This link joins a robot's upper arm to its rolling forearm, and houses the roll's drive. 400 a year.

Datum: x along the roll axis, z up, y left; the elbow axis runs along y through x = 0, z = −50. The upper arm's cheeks stand 132 mm apart.
- Right: reducer output, 76 mm across, face at y = −61, twelve M4 on 57 mm.
- Left: bearing, 66 mm outside, from y = 54 to 62; cables enter through it.
- Front: roll reducer, 74 mm body, 95 mm flange seated at x = 222, twelve M3 on 84 mm. The forearm starts at x = 238.5.
- A 40 mm square motor, 44 mm under the roll axis, must lift out upward. Its belt runs at x = 190 and is checked from the side.
- Top, M4: the motor's bracket at x = 135 and 149, a harness guide at x = 110 and a harness bridge at x = 32, all at y = ±35; an earth lug at x = 96, y = −38.
- Top, M3: a signal board at x = 48.5 and 85.5, y = ±35.5; a cover at x = 15, 100 and 190, y = ±55. A cable clip is glued on at x = 221, z = 56.
- Pins: one of 5 mm clocks the elbow reducer's output, at x = 27.5, z = −57.4. For the zeros, a 5 mm gauge pin enters the left side at x = −41.6, z = −26, and a 6 mm slot under the roll's seam is shared with the forearm.

Peak elbow torque is 178 N m. In a crash, pairs of 30 mm buffers at y = ±21 press with 21 kN a pair, at (x −35, z 23) or (x 221, z −69). The 67 kg arm is lifted by this link.

The link has to be a stiff tube with bearing seats at right angles, open on top for a motor. That is a cored casting; at this volume sand is right. A356 in T6 keeps it light and strong.

It is 128 mm wide, 2 mm clear of each cheek, with 6 mm walls. The metal is thicker where force enters:
- A 10 mm web carries the elbow reducer. Twelve M4 at an assumed 4.5 kN hold 12 × 4500 × 0.15 × 0.0285 = 231 N m by friction, against 178.
- A 12 mm rear wall meets one pair of buffers. It also has an M10 thread in a boss for the lifting eye.
- The solid bulkhead round the roll reducer's seat meets the other pair.

The top is a milled deck at z = 39, 7 mm thick. Its window, about 181 × 56 mm, passes the motor. A 36 mm port in the left wall, at x = 190, gives a finger and a gauge access to the belt. The bores that locate reducers and bearing are machined after heat treatment.

The part in CadQuery (millimetres):

```python
"""Elbow."""

import math
import cadquery as cq

ELBOW_OFFSET = 50
DRAFT, STOCK = 1.5, 2  # degrees; machining stock
LEAD_IN = 0.5
PILOT_PLAY = 0.04
REAM_ROOM = 1
ZERO_PIN = 5  # a gauge pin goes through both links of an axis where it stands at its zero
SIZE_25_OUT_D, SIZE_25_OUT_PCD, SIZE_25_OUT_N, SIZE_25_DOWEL = 76, 57, 12, 5
SIZE_20_OD, SIZE_20_PCD, SIZE_20_BODY, SIZE_20_DEPTH = 95, 84, 74, 25.5
OUTPUT_PILOT = 3
PIN_PRESS = 0.02  # the hole that holds the pin for the reducer's output is reamed so much under
J3_BEARING_OUTER, J3_BEARING_PLAY = 66, 0.02  # on the diameters
BOARD_HOLE_IN = 4.5

J3_OUT = -61
J3_STUB_PCD = 96
J3_ZERO_ANGLE = -150  # the zero holes of this link and the upper arm meet when the roll axis is square to the upper arm
FORE_HALF = 64
FORE_EDGE = 40
FORE_WALL = 6
SEAM = 237
ELBOW = [(0, -ELBOW_OFFSET, 72), (176, -325, -250), (330, -20, 38), (330, 18, 38), (18, 10, 50)]
DECK, DECK_END, DECK_T, DECK_WINDOW = 39, 204, 7, (17, 198, 28)  # the window: from, to, half width
ELBOW_SCREWS = [(x, s * 55) for x in (15, 100, 190) for s in (-1, 1)]
J4_SEAT, BULKHEAD = 222, 10
GUIDE_X = 124
SIGNAL_BOARD = (46, 80)
SIGNAL_BOARD_X = 67
BRIDGE_X = 32
ELBOW_EARTH = (96, -38)
ELBOW_WEB, ELBOW_CLIP = 10, (221, 0, 56)
ELBOW_PAD = 50
REAR_WALL = 12
LIFT_SEAT_DEPTH, LIFT_HOLE_DEPTH, LIFT_BOSS = 1.5, 18, 24


def rim(circle, degrees):
    """The point of a circle (u, v, radius) at an angle."""
    u, v, r = circle
    return u + r * math.cos(math.radians(degrees)), v + r * math.sin(math.radians(degrees))


def tangent(a, b):
    """The angle of the outward normal of the line that runs from one circle (u, v, radius) of an outline to the next."""
    u, v = b[0] - a[0], b[1] - a[1]
    return math.degrees(math.atan2(v, u) - math.acos((a[2] - b[2]) / math.hypot(u, v)))


def outline(circles, inset, level):
    """A closed run of arcs and tangents round the circles, drawn in by inset, at y = -level."""
    normals = [tangent(a, b) for a, b in zip(circles, circles[1:] + circles[:1])]
    circles = [(u, v, r - inset) for u, v, r in circles]
    path = cq.Workplane("XZ", origin=(0, -level, 0)).moveTo(*rim(circles[0], normals[-1]))
    for k, circle in enumerate(circles):
        come, go, onward = normals[k - 1], normals[k], circles[(k + 1) % len(circles)]
        sweep = (go - come) % 360 - 360 * (circle[2] < 0)
        path = path.threePointArc(rim(circle, come + sweep / 2), rim(circle, go)).lineTo(*rim(onward, go))
    return path.close().val()


def oblong(u, v, wide, high, r):
    return [(u + su * (wide / 2 - r), v + sv * (high / 2 - r), r) for su, sv in ((1, 1), (-1, 1), (-1, -1), (1, -1))]


def pillow(circles, rise, edge, power=3.5, wall=0.0):
    """The outline at level 0, crowned over to a flat at level rise. With wall: the room inside."""
    least, lean = 0.35, math.tan(math.radians(DRAFT))
    top = (1 - least**power) ** (1 / power)
    shares = [top * (1 - (1 - k / 200) ** 2) for k in range(201)]
    fine = [cq.Vector(edge * (1 - (1 - s**power) ** (1 / power)) + lean * rise * s, rise * s / top, 0) for s in shares]
    run = [0.0]
    for a, b in zip(fine, fine[1:]):
        run.append(run[-1] + (b - a).Length)
    wires = []
    for k in range(10):
        i = min(range(201), key=lambda n: abs(run[n] - run[-1] * k / 9))
        along = (fine[min(i + 1, 200)] - fine[max(i - 1, 0)]).normalized()
        level = 0 if k == 0 else rise - wall if k == 9 else fine[i].y - wall * along.x
        wires.append(outline(circles, fine[i].x + wall * along.y, level))
    return cq.Solid.makeLoft(wires)


def both(shape):
    return cq.Workplane(obj=shape).mirror("XZ", union=True)


def elbow_skin(wall=0.0):
    return both(pillow(ELBOW, FORE_HALF, FORE_EDGE, wall=wall))


def block(low, high):
    return cq.Workplane("XY", origin=low).box(*(h - l for l, h in zip(low, high)), centered=False)


def spun(profile, at, way):
    """A half section (r, z), turned about the line through at along way."""
    solid = cq.Workplane("XZ").polyline(profile).close().revolve(360, (0, 0, 0), (0, 1, 0)).val()
    return solid.moved(cq.Location(cq.Plane(origin=at, normal=way)))


def fitted(d, depth, at, way):
    """A round recess with a lead-in."""
    r = d / 2
    return spun([(0, 0), (0, -depth), (r, -depth), (r, -LEAD_IN), (r + LEAD_IN, 0)], at, way)


def finished(d, depth, core, deep, at, way):
    """A tapped or reamed hole over the deeper hole that is drilled for it."""
    r, tip = d / 2, core * math.tan(math.radians(20))
    return spun([(0, 0), (0, -deep - tip), (core, -deep), (core, -depth), (r, -depth), (r, 0)], at, way)


def j3_plane(y):
    return cq.Workplane("XZ", origin=(0, y, -ELBOW_OFFSET))


def deck_plane():
    return cq.Workplane("XY", origin=(0, 0, DECK))


# the flat at the rear, on the straight that ends at the elbow's first circle
out_x, out_z = rim((0, 0, 1), tangent(ELBOW[-1], ELBOW[0]))
normal, back = cq.Vector(out_x, 0, out_z), cq.Vector(out_z, 0, -out_x)
REAR_FACE = cq.Plane(origin=cq.Vector(0, 0, -ELBOW_OFFSET) + normal * ELBOW[0][2] + back * 37, xDir=back, normal=normal)
lift = cq.Workplane(REAR_FACE).center(-5, 0)

# the room inside, less the bulkhead, the deck, the pads and the bosses
rear_pad = (
    cq.Workplane(REAR_FACE)
    .center(-3, 0)
    .rect(50, 90)
    .extrude(-REAR_WALL)
    .edges(cq.selectors.ParallelDirSelector(normal))
    .fillet(8)
)
reducer_pad = cq.Solid.makeCone(
    68,
    68 - ELBOW_WEB * math.tan(math.radians(63)),
    ELBOW_WEB,
    cq.Vector(0, -(FORE_HALF - FORE_WALL + 1), -ELBOW_OFFSET),
    cq.Vector(0, 1, 0),
)
room = (
    elbow_skin(FORE_WALL)
    .cut(block((J4_SEAT - BULKHEAD, -90, -90), (400, 90, 90)))
    .cut(block((-90, -90, DECK - DECK_T), (DECK_END + 5, 90, 90)))
    .cut(reducer_pad)  # the reducer's pad runs out into the wall
    .cut(j3_plane(FORE_HALF).circle((J3_STUB_PCD + 28) / 2).extrude(FORE_HALF - ELBOW_PAD))  # and the bearing's lies under the zero hole
    .cut(rear_pad)
    .cut(lift.circle(LIFT_BOSS / 2).extrude(-(LIFT_SEAT_DEPTH + LIFT_HOLE_DEPTH - 1)))
    .cut(deck_plane().pushPoints(ELBOW_SCREWS).circle(5.5).extrude(-15))
)

# the window in the deck
start, end, half = DECK_WINDOW
window = oblong((start + end) / 2, DECK + 5, end - start, 50, 6)
hatch = both(cq.Solid.makeLoft([outline(window, 0, 0), outline(window, half * math.tan(math.radians(4)), half)], True))

piece = (
    elbow_skin()
    .cut(block((SEAM, -90, -90), (400, 90, 90)))
    .cut(block((-80, -90, DECK), (DECK_END, 90, DECK + 40)))
    .cut(room)
    .cut(hatch)
)

# the seat of the J3 reducer's output
dowel_at = rim((0, 0, SIZE_25_OUT_PCD / 2), -180 / SIZE_25_OUT_N)
piece = (
    piece.cut(fitted(SIZE_25_OUT_D + PILOT_PLAY, OUTPUT_PILOT, (0, -FORE_HALF, -ELBOW_OFFSET), (0, -1, 0)))
    .cut(j3_plane(J3_OUT).circle(22).extrude(-(ELBOW_WEB + 3)))
    .cut(j3_plane(J3_OUT + ELBOW_WEB).circle(33.5).extrude(-2 * STOCK))
    .cut(j3_plane(J3_OUT).polarArray(SIZE_25_OUT_PCD / 2, 0, 360, 12).circle(4.5 / 2).extrude(-(ELBOW_WEB + 1)))
    .cut(j3_plane(J3_OUT).pushPoints([dowel_at]).circle((SIZE_25_DOWEL - PIN_PRESS) / 2).extrude(-(ELBOW_WEB + 1)))
)

# the J3 bearing and the zero hole
zero_x, zero_z = rim((0, -ELBOW_OFFSET, J3_STUB_PCD / 2), -J3_ZERO_ANGLE)
piece = piece.cut(
    fitted(J3_BEARING_OUTER + J3_BEARING_PLAY, FORE_HALF - ELBOW_PAD + 1, (0, FORE_HALF, -ELBOW_OFFSET), (0, 1, 0))
).cut(finished(ZERO_PIN, 8, ZERO_PIN / 2 - 0.1, 8 + REAM_ROOM, (zero_x, FORE_HALF, zero_z), (0, 1, 0)))

# to the belt, for a finger and a gauge
piece = piece.cut(cq.Workplane("XZ", origin=(190, FORE_HALF, -15)).circle(18).extrude(FORE_WALL + 2))

# the lifting eye
piece = piece.cut(lift.circle(12.5).extrude(-LIFT_SEAT_DEPTH)).cut(
    lift.circle(5).extrude(-(LIFT_SEAT_DEPTH + LIFT_HOLE_DEPTH))
)

# the holes in the deck
for x, y in ELBOW_SCREWS:
    piece = piece.cut(finished(3, 7, 1.25, 7 + 3 * 0.5, (x, y, DECK), (0, 0, 1)))
deck_holes = [(x, y) for x in (135, 149, GUIDE_X - 14, BRIDGE_X) for y in (-35, 35)] + [ELBOW_EARTH]
piece = piece.cut(deck_plane().pushPoints(deck_holes).circle(2).extrude(-(DECK_T + 2))).cut(
    deck_plane()
    .center(SIGNAL_BOARD_X, 0)
    .rarray(SIGNAL_BOARD[0] - 2 * BOARD_HOLE_IN, SIGNAL_BOARD[1] - 2 * BOARD_HOLE_IN, 2, 2)
    .circle(1.5)
    .extrude(-(DECK_T + 2))
)
piece = piece.cut(cq.Workplane("XY", origin=ELBOW_CLIP).circle(9).extrude(3))

# the seat of the J4 reducer, and half of a slot under the roll's seam
piece = (
    piece.cut(cq.Workplane("YZ", origin=(SEAM, 0, 0)).circle((SIZE_20_OD + 2) / 2).extrude(-(SEAM - J4_SEAT)))
    .cut(fitted(SIZE_20_BODY, SIZE_20_DEPTH + 1.5, (J4_SEAT, 0, 0), (1, 0, 0)))
    .cut(
        cq.Workplane("YZ", origin=(J4_SEAT, 0, 0))
        .polarArray(SIZE_20_PCD / 2, 0, 360, 12)
        .circle(1.5)
        .extrude(-(BULKHEAD + 1))
    )
    .cut(cq.Workplane("YZ", origin=(SEAM, 0, -71)).slot2D(14 + 6, 6, 90).extrude(-8))
)

result = piece
```
